This part carries a worm in a cast body and must let a fitter move it 0.15 mm toward or away from its wheel, 79 mm across and 47.6 mm above; the worm's axis lies 0.8 mm to the side of the body's bore. Along the worm from the wheel's axis, that bore is 40.5 mm from -66.5 to -33, then 42 mm, with a 60.3 mm recess from +38 to +58 and two opposed 1/4 in cone-point screws at +46.3. Inside go a 32 x 15.9 mm fixed bearing at +30, a 32 x 10 mm bearing at -35, a 7 mm seal behind it and a 30 mm coupling; a motor mount with a 38 mm bore must stay true with the worm, and a bearing cap closes the other end. An oil shield, up to 79.6 mm across, turns beside the wheel on the same axis. Thrust is 2.2 kN either way, in oil; 1,200 a year.

The 0.8 mm between the axes does the adjusting: bored off centre by that much, the sleeve moves the worm 0.8 x sin 12° = 0.17 mm when turned 12°. It is turned from free-cutting steel about two axes, and the bearing seats are ground.

Inward thrust meets a solid 27 mm shoulder at the fixed bearing, then the 60 mm head against the body. A 45° flank behind the head lets the cone-point screws wedge it home. The other bearing has 0.6 mm of end room toward the snap ring in the groove beside it, the way a warm worm grows, and 1 mm toward its shoulder.

The pilot, 37.96 mm, is cut about the worm's axis, so the mount follows every adjustment. O-rings seal both ends; the leading one, about 41.3 mm across when fitted, slips through the 42 mm bore untouched. A scooped window lets the wheel in, and small holes drain oil and reach the coupling's screw.

The model, in CadQuery:

```python
"""Worm housing. Turning it in the body sets the backlash; its pilot keeps the motor's mount in line with the worm.

Z runs along the worm from the wheel's axis, and takes the places named _X; Y points up to the wheel.
"""

import cadquery as cq

M5_D, M5_DRILL = 5, 4.2
LEAD_IN = 1.5
FIT = 0.04
BEARING_D = 32
RADIAL_W = 10
WORM_ENDS = (-56, 53.5)
RADIAL_X = -35
THRUST_X = 30
ECCENTRIC, HOUSING_D, HEAD_D, HOUSING_ENDS, HEAD_X, DRAIN_D = 0.8, 42, 60.3, (-71, 55), 38, 6
NARROW_D = 40.5
STEP_X = -33
SHOULDER_D, COUPLING_ROOM_D, PILOT_D, ACCESS_D, SEAL_W = 27, 33, 38, 10, 7
LOCK_NECK_D = 53.6
LOCK_FLANK_X = 43
WINDOW_D, WINDOW_RISE = 70, 38  # clears gear and shield while the housing turns 12 degrees either way
# Grooves: diameter, z, width
HOUSING_GROOVES = [(NARROW_D - 2.8, -42.5, 2.5), (HOUSING_D - 2.8, 33, 2.5)]
SNAP_GROOVE, PILOT = (33.7, RADIAL_X - 1.8, 1.3), (PILOT_D - FIT, HOUSING_ENDS[0], 5)
SEAL_X = SNAP_GROOVE[1] - SEAL_W
END_CAP_CIRCLE = 42
HUB_L = 11
ACCESS_X = WORM_ENDS[0] + HUB_L / 2
TAP_LENGTH, TAP_DEPTH = 8.5, 10.5


def turned(*points, x=0):
    """Revolves a half section through corners (diameter, z)."""
    return (
        cq.Workplane("XZ", origin=(x, 0, 0))
        .polyline([(d / 2, z) for d, z in points])
        .close()
        .revolve(360, (0, 0, 0), (0, 1, 0))
    )


def groove(d, z, width, x=0):
    return cq.Workplane("XY", origin=(x, 0, z)).circle(d / 2 + 5).circle(d / 2).extrude(width)


def housing_blank():
    """The outside about its own axis, before pilot and bore are cut off centre."""
    (start, end), narrow, sleeve, head = HOUSING_ENDS, NARROW_D - FIT, HOUSING_D - FIT, HEAD_D - 0.3
    blank = turned(
        (0, start),
        (narrow - 2 * 0.3, start),
        (narrow, start + 0.3),
        (narrow, STEP_X),
        (sleeve, STEP_X + 1),
        (sleeve, HEAD_X),
        (head - 2 * 0.5, HEAD_X),
        (head, HEAD_X + 0.5),
        (head, LOCK_FLANK_X),
        (LOCK_NECK_D, LOCK_FLANK_X + (head - LOCK_NECK_D) / 2),
        (LOCK_NECK_D, end - 0.5),
        (LOCK_NECK_D - 2 * 0.5, end),
        (0, end),
        x=-ECCENTRIC,
    )
    for d, z, width in HOUSING_GROOVES:
        blank = blank.cut(groove(d, z, width, x=-ECCENTRIC))
    return blank


(start, end), mouth = HOUSING_ENDS, BEARING_D + 1.2
bore = turned(
    (0, start),
    (COUPLING_ROOM_D, start),
    (COUPLING_ROOM_D, SEAL_X - LEAD_IN),
    (BEARING_D, SEAL_X),
    (BEARING_D, RADIAL_X + RADIAL_W + 1),
    (SHOULDER_D, RADIAL_X + RADIAL_W + 1),
    (SHOULDER_D, THRUST_X),
    (BEARING_D, THRUST_X),
    (BEARING_D, end - LEAD_IN),
    (mouth, end),
    (0, end),
)

snap_d, snap_z, snap_width = SNAP_GROOVE
snap_recess = cq.Workplane("XY", origin=(0, 0, snap_z)).circle(snap_d / 2).extrude(snap_width)

window = (
    cq.Workplane("YZ", origin=(-HOUSING_D, WINDOW_RISE, 0))
    .circle(WINDOW_D / 2)
    .extrude(2 * HOUSING_D)
)
drain = cq.Workplane("XZ", origin=(-ECCENTRIC, 0, 0)).circle(DRAIN_D / 2).extrude(HOUSING_D)
access = cq.Workplane("XZ", origin=(0, 0, ACCESS_X)).circle(ACCESS_D / 2).extrude(HOUSING_D)

tap = turned(
    (0, 0),
    (M5_D, 0),
    (M5_D, -TAP_LENGTH),
    (M5_DRILL, -TAP_LENGTH),
    (M5_DRILL, -TAP_DEPTH),
    (0, -TAP_DEPTH - 0.18 * M5_DRILL),
).val()
taps = (
    cq.Workplane("XY", origin=(0, 0, end))
    .polarArray(END_CAP_CIRCLE / 2, 45, 360, 4)
    .eachpoint(lambda loc: tap.moved(loc), useLocalCoordinates=True)
)

result = (
    housing_blank()
    .cut(bore)
    .cut(groove(*PILOT))
    .cut(snap_recess)
    .cut(window)
    .cut(drain)
    .cut(access)
    .cut(taps)
)
```
